This rib closes the end of a drone's centre wing, where the outer wing plugs on, and carries the latch that keeps the outer wing from sliding off. Positions are given back from the leading edge and up from the chord plane, in mm. Two spar tubes pass through: 38 diameter at (111.4, 6.5) and 22 at (226.4, 4.5). A 14 mm round socket sits at (168.9, 6). The outer wing's 8 mm latch pin enters at (56.4, 4), and the latch housing seats on the inboard face with two 2.9 mm screws at (40.4, 9) and (72.4, 9), their heads outboard.

The wing's chord here is 352. Inside its thin plastic skins there is 31 above and 17 below the chord plane at the thickest point, near the main spar. The joint plane lies 6.5 outboard of the housing's seat. The tubes carry all bending; the latch pulls with about 60 N. Damp air, 200 a year.

Since the tubes take the bending, the rib only has to hold the section's shape, tie skins and spars together with glue, and resist a 60 N pull at the latch. Aircraft plywood 3 mm thick does that, bonds well and can be laser-cut with every hole in one pass. It leaves 3.5 mm to the joint plane, enough for the screw heads, which are about 2.4 high.

The outline follows the skins' inside less a 0.12 mm glue line. It stops at 93% of the chord, where the section is down to about 7 mm and a longer point would only break off. The spar holes have 0.2 mm of play for glue. The tightest wood is under the main spar, about 4.5 mm, so I add no lightening holes there. The latch pin gets 8.4 mm: it must slide freely, because the joiners and not the latch locate the wing. The edges left free, at the latch pin, the screws and both ends of the outline, are sealed with varnish against damp. Those at the skins, spars and socket stay bare: glue on varnish would hold no better than the varnish, and the glue seals them anyway.

The model, in build123d:

```python
"""Latch rib. It lies flat: the wing's y (aft) is X, and its z (up from the chord plane) is Y. The leading edge is at X = -11.4."""

import math
from collections import namedtuple
from build123d import *

JOINT_X = 1115
Panel = namedtuple("Panel", "lead trail crown belly hinge start end horn")
WING = Panel((-67, 0.05), (421, -0.072), 0.09, 0.05, 0.75, 1250, 1950, 1490)  # section and aileron
CREST = 0.32  # where a section is thickest
SKIN = 0.6
SEAM, BOND = 0.08, 0.12  # half a glue line between two rims; glue line under a skin
MAIN_AT, REAR_AT, LOOM_AT = (100, 6.5), (215, 4.5), (157.5, 6)  # y and z of both spars and of the cable way
MAIN_D = 38
REAR_D = 22
PLAY = 0.2
RIB_T = 3
LATCH_RIB_X = JOINT_X - 5
CORE_BACK = 0.93
PLUG_D = 14
LATCH_AT = (45, 4)
LATCH_PIN_D = 8
LATCH_EARS = ((-16, 5), (16, 5))


def mix(a, b, part):
    return a + (b - a) * part


def spline(points, ways=None):
    return Edge.make_spline([Vector(p) for p in points], ways, parameters=list(range(len(points))), scale=False)


def outline(*runs, patches=1):
    """A closed wire: a spline through each run of points, in so many lengths, and straight lines from run to run."""
    edges = []
    for run, following in zip(runs, runs[1:] + runs[:1]):
        if len(run) > 1:
            curve, step = spline(run).geom_adaptor(), (len(run) - 1) // patches
            ways = [Vector(curve.DN(k, 1)) for k in range(len(run))]
            edges += [spline(run[k:k + step + 1], [ways[k], ways[k + step]]) for k in range(0, len(run) - 1, step)]
        if (Vector(run[-1]) - Vector(following[0])).length > 1e-6:
            edges.append(Edge.make_line(run[-1], following[0]))
    return Wire(edges)


def chord_y(panel, x, part):
    return mix(panel.lead[0] + panel.lead[1] * x, panel.trail[0] + panel.trail[1] * x, part)


def nose_curve(run, bluntness):
    """Height from 1 at the crest (run 0) to 0 at a round front edge (-1) or a creased rear one (1)."""
    square = max(1 - run * run, 0)
    return mix(square, math.sqrt(square) if run < 0 else (math.sqrt(square + 0.04) - 0.2) / (math.sqrt(1.04) - 0.2), bluntness)


def foil_curve(run):
    """The same for a wing section: run is -1 at the leading edge and 1 at the trailing edge."""
    return nose_curve(run, 0.9) if run < 0 else 1 - (math.hypot(run, 0.5) - 0.5) / (math.hypot(1, 0.5) - 0.5)


def crest_run(part):
    return (part - CREST) / (CREST if part < CREST else 1 - CREST)


def foil_height(panel, x, side):
    return (chord_y(panel, x, 1) - chord_y(panel, x, 0)) * (panel.crown if side > 0 else panel.belly)


def foil_point(panel, x, part, side, depth=0.0):
    """A point of the upper (side 1) or lower (-1) surface at that part of the chord, depth under the paint."""
    def at(s):
        return Vector(x, chord_y(panel, x, s), side * (SEAM + SKIN * s + foil_height(panel, x, side) * foil_curve(crest_run(s))))
    aft = (at(part + 1e-7) - at(part)).normalized()
    return at(part) + Vector(0, aft.Z, -aft.Y) * (side * depth)


def foil_run(panel, x, side, depth=0.0, front=0.0, back=1.0):
    return [foil_point(panel, x, mix(math.sqrt(front), math.sqrt(back), k / 20) ** 2, side, depth) for k in range(21)]


SIDES = (1, -1)
CUT = Mode.SUBTRACT


def holes(d, at):
    with Locations(*at):
        Circle(d / 2, mode=CUT)


def plate(sketch, thick):
    with BuildPart() as part:
        extrude(sketch, thick, dir=(0, 0, 1))
    return part.part


def rib(runs, bores):
    """Between an upper and a lower line. Bores are (diameter, (y, z))"""
    upper, lower = ([(p.Y, p.Z) for p in run] for run in runs)
    with BuildSketch() as face:
        add(Face(outline(lower, upper[::-1])))
        for d, at in bores:
            holes(d, [at])
    return plate(face.sketch, RIB_T)


def wing_rib(x, bores):
    return rib([foil_run(WING, x + RIB_T / 2, side, SKIN + BOND, 0.012, CORE_BACK) for side in SIDES], bores)


SPAR_BORES = [(MAIN_D + PLAY, MAIN_AT), (REAR_D + PLAY, REAR_AT)]

screws = [(3.2, (LATCH_AT[0] + y, LATCH_AT[1] + z)) for y, z in LATCH_EARS]

result = wing_rib(LATCH_RIB_X, SPAR_BORES + screws + [(PLUG_D + PLAY, LOOM_AT), (LATCH_PIN_D + 0.4, LATCH_AT)])
```
